Four of these hold a delivery robot's shelf tower above its base, and the gap between is the window through which a lidar looks out.

- Below: a 1.9 mm steel lid, lying on a pillar with an M8 thread in its top. The lid's hole can be cut to suit.
- Above: an 8 mm aluminium deck plate, its underside 56 mm over the lid, with a countersunk seat for an M8 screw in line with the pillar.
- The joint is clamped with 16 kN so that it never works loose under the tower's sway.
- The tower lifts off for service from above; the posts should then stay in their places.
- The nearest posts stand 110 mm from the lidar and hide part of its view. They mustn't glare.
- 1,600 a year.

Every millimetre of diameter costs view, so the post is only as thick as the clamp force needs. At 15.875 mm it hides 2 x asin(7.94 / 110) = 8.3° from a lidar 110 mm away.

One M8 screw runs from the deck plate through a 9 mm bore into the pillar, so post, lid and pillar are clamped together and the post needs no thread. A 12 mm spigot, 1.5 mm long, drops into a 12.4 mm hole in the lid. It keeps the post in place with the tower off and, being shorter than the lid is thick, never touches the pillar.

The tightest spot is the ring that bears on the lid: 16,000 / 77 mm² = 207 MPa, under mild steel's 235 but not by much. A thinner post would sink in. It is turned from bright bar and blackened against glare.

CAD program (CadQuery, mm):

```python
"""Slot post."""

import cadquery as cq

CLEAR = {3: 3.4, 4: 4.5, 5: 5.5, 6: 6.6, 8: 9}  # clearance holes, ISO 273 medium
POST_D = 15.875
POST_L = 56
SPIGOT_D = 12
SPIGOT_L = 1.5
END_CHAMFER = 0.5

result = (
    cq.Workplane("XY")
    .circle(POST_D / 2)
    .extrude(POST_L)
    .faces("<Z")
    .workplane()
    .circle(SPIGOT_D / 2)
    .extrude(SPIGOT_L)
    .faces("<Z or >Z")
    .edges()
    .chamfer(END_CHAMFER)
    .faces(">Z")
    .workplane()
    .hole(CLEAR[8])
)
```
